This block holds the thrust bearings of a linear slide's screw, and carries the end stops on its carriage side. Datum: screw axis at the block's motor-side face, y toward the carriage.
- Bearing pair 28 x 16, entered from the motor side and clamped by a cap with four M4 screws on a 36 circle. A 16 mm spacer turns behind the pair, up to the screw's shoulder at y 25.
- Floor 28 below the axis, in a channel 60 wide; beyond it the frame rises to 11 below. M6 threads 10 deep, each clamping 7 kN, and 4 mm dowels standing out 5.
- Two 20 mm bumpers, M6 x 10 studs, at x ±38, 22 above the axis, seated near y 25. A pair strikes with 8 kN toward the motor.
- The carriage passes over from y 25 on, 7 above the axis.
- Cover: 39 above the axis.
- 1,000 needed yearly.

The blow governs the foot. 8 kN acts 50 above the floor, so 400 N m tips the block toward the motor. On a 25 mm foot the rear screws could stand only some 17 from the tipping edge and would each see nearly 10 kN. The foot therefore runs on as a heel to 46. Its screws stand 8 and 38 from the edge, and the rear pair sees 5 kN each, under the 7 kN preload.

The heel's top lies 3 below the axis, so the M6 heads end 4 below the carriage.

The body, 58 wide, fits the channel. Above the frame, wings flare out at 45 degrees to x ±50 and carry the bumpers in spot faces.

It is milled from 6061-T6, with foot and bearing seat in one set-up so that the 28 mm centre height holds. The seat is 17.5 deep and ends at a lip bored 23, which supports the outer ring alone and clears the spacer.

The model, in build123d:

```python
"""Bearing block."""

import math
from build123d import *

AXIS_Z = 53
LEAD_IN = 0.5  # chamfer at the mouth of the bearing seat
EDGE = 0.3  # broken edges, and the mouths of dowel holes
PITCH = {3: 0.5, 4: 0.7, 5: 0.8, 6: 1, 8: 1.25, 12: 1}
CLEAR = {4: 4.5, 5: 5.5, 6: 6.6, 8: 9}
SINK = {4: 8, 5: 10, 6: 11, 8: 14}
DOWEL_SLIP = 4.03
DOWEL_DRILL, DOWEL_RUN_OUT = 3.8, 1
DOWEL_ROOM = 6
FLOOR_Z = 25
FIXED_OD = 28
SPACER_LENGTH = 7.5
BLOCK_WIDTH, BLOCK_LENGTH, FOOT_LENGTH = 58, 25, 46  # the foot runs on under the carriage as a heel, against a blow on the bumpers
BLOCK_BELOW, BLOCK_TOP, HEEL_TOP, BLOCK_CORNER = AXIS_Z - FLOOR_Z, 34, -3, 1.5  # about the screw's axis
WING_X, WING_ROOT, WING_R = 50, -7, 8.5  # two wings carry the bumpers; they flare out at 45 degrees
BLOCK_SEAT, BLOCK_LIP = BLOCK_LENGTH - SPACER_LENGTH, 23
BLOCK_HOLES, BLOCK_M, BLOCK_DOWEL_X = (45, 30), 6, 17.5  # tightened to 8 N m, which clamps with 7 kN each
CAP_CIRCLE, CAP_M, CAP_THREAD = 36, 4, 10  # tightened to 1.5 N m, which clamps with 8 kN
BUMPER_PLATE = 2
BUMPER_M = 6
BUMPER_THREAD = 11
BUMPER_SEAT = 20.5  # spot face, as deep as the steel plate at the bumper's foot
BUMPER_AT = (38, 75)
DOWN = (Align.CENTER, Align.CENTER, Align.MAX)


def pair(*points):
    """Each point and its mirror image across the middle."""
    return [(side * p[0], *p[1:]) for p in points for side in (-1, 1)]


def both_halves(half):
    """A whole outline from its +x half."""
    return [*half, *[(-x, z) for x, z in reversed(half)]]


def on_circle(d, angles, height=0):
    return [(d / 2 * math.cos(math.radians(a)), height + d / 2 * math.sin(math.radians(a))) for a in angles]


def grid(across, along, middle=0):
    return pair((across / 2, middle - along / 2), (across / 2, middle + along / 2))


def front(y, points):
    """Places (x, z) on a face that looks toward the motor."""
    return [Location((x, y, z), (90, 0, 0)) for x, z in points]


def back(y, points):
    """Places (x, z) on a face that looks away from the motor."""
    return [Location((x, y, z), (-90, 0, 0)) for x, z in points]


def top(z, points):
    return [Location((x, y, z)) for x, y in points]


def under(z, points):
    return [Location((x, y, z), (180, 0, 0)) for x, y in points]


def tap_drill(m):
    return round(m - PITCH[m] + 0.01, 1)


def drill_depth(m, thread):
    """A blind hole is drilled three pitches deeper than its thread."""
    return round(thread + 3 * PITCH[m], 1)


def tapped(m, thread, blind=True, lead_in=EDGE):
    """The room of a tapped hole below z = 0: thread, countersink and the tap drill's run-out."""
    with BuildPart() as room:
        Cylinder(m / 2, thread, align=DOWN)
        Cone(m / 2, m / 2 + lead_in, lead_in, align=DOWN)
        if blind:
            Cylinder(tap_drill(m) / 2, drill_depth(m, thread), align=DOWN)
    return room.part


def plain(d, depth, lead_in=0):
    """The room of a plain hole below z = 0, with a chamfered mouth."""
    with BuildPart() as room:
        Cylinder(d / 2, depth, align=DOWN)
        if lead_in:
            Cone(d / 2, d / 2 + lead_in, lead_in, align=DOWN)
    return room.part


def dowel_hole(d, depth):
    """The room of a blind reamed hole below z = 0, with its drill's run-out."""
    with BuildPart() as room:
        add(plain(d, depth, EDGE))
        Cylinder(DOWEL_DRILL / 2, depth + DOWEL_RUN_OUT, align=DOWN)
    return room.part


def counterbored(m, sink, through):
    """The room of a sunk socket screw below z = 0."""
    with BuildPart() as room:
        add(plain(SINK[m], sink, EDGE))
        Cylinder(CLEAR[m] / 2, through, align=DOWN)
    return room.part


def corners(sketch, *points):
    """The sketch's corners at these points and at their mirror images."""
    return [v for v in sketch.vertices() if any(math.hypot(abs(v.X) - x, v.Y - y) < 0.01 for x, y in points)]


QUARTERS = (45, 135, 225, 315)
CAP_PLACES = on_circle(CAP_CIRCLE, QUARTERS)
BLOCK_BUMPER_PLACES = [(x, z - AXIS_Z) for x, z in pair(BUMPER_AT)]
BLOCK_SCREW_PLACES = grid(*BLOCK_HOLES, FOOT_LENGTH / 2)  # on the block: two through its body, two through its heel


def block_outline():
    side = BLOCK_WIDTH / 2
    with BuildSketch() as outline:
        Polygon(*both_halves([(side, -BLOCK_BELOW), (side, WING_ROOT), (WING_X, WING_ROOT + WING_X - side), (WING_X, BLOCK_TOP)]), align=None)
        chamfer(corners(outline, (side, -BLOCK_BELOW)), BLOCK_CORNER)
        fillet(corners(outline, (side, WING_ROOT)), WING_R)
    return outline.sketch


with BuildPart() as block:
    with BuildSketch(Plane.XZ):
        add(block_outline())
    extrude(amount=-FOOT_LENGTH)
    with BuildSketch(Plane.XY.offset(HEEL_TOP)):  # the step that leaves the heel
        with Locations((0, BLOCK_LENGTH)):
            Rectangle(2 * WING_X, FOOT_LENGTH - BLOCK_LENGTH, align=(Align.CENTER, Align.MIN))
    extrude(amount=BLOCK_TOP - HEEL_TOP, mode=Mode.SUBTRACT)
    with Locations(*front(0, [(0, 0)])):  # H7 seat of the 7001 pair
        add(plain(FIXED_OD, BLOCK_SEAT, LEAD_IN), mode=Mode.SUBTRACT)
        add(plain(BLOCK_LIP, FOOT_LENGTH), mode=Mode.SUBTRACT)
    with Locations(*front(0, CAP_PLACES)):
        add(tapped(CAP_M, CAP_THREAD), mode=Mode.SUBTRACT)
    with Locations(*back(BLOCK_LENGTH, BLOCK_BUMPER_PLACES)):
        add(plain(BUMPER_SEAT, BUMPER_PLATE), mode=Mode.SUBTRACT)
    with Locations(*back(BLOCK_LENGTH - BUMPER_PLATE, BLOCK_BUMPER_PLACES)):
        add(tapped(BUMPER_M, BUMPER_THREAD), mode=Mode.SUBTRACT)
    with Locations(*top(BLOCK_TOP, BLOCK_SCREW_PLACES)):
        add(counterbored(BLOCK_M, BLOCK_TOP - HEEL_TOP, BLOCK_TOP + BLOCK_BELOW), mode=Mode.SUBTRACT)
    with Locations(*under(-BLOCK_BELOW, pair((BLOCK_DOWEL_X, FOOT_LENGTH / 2)))):
        add(dowel_hole(DOWEL_SLIP, DOWEL_ROOM), mode=Mode.SUBTRACT)

result = block.part
```
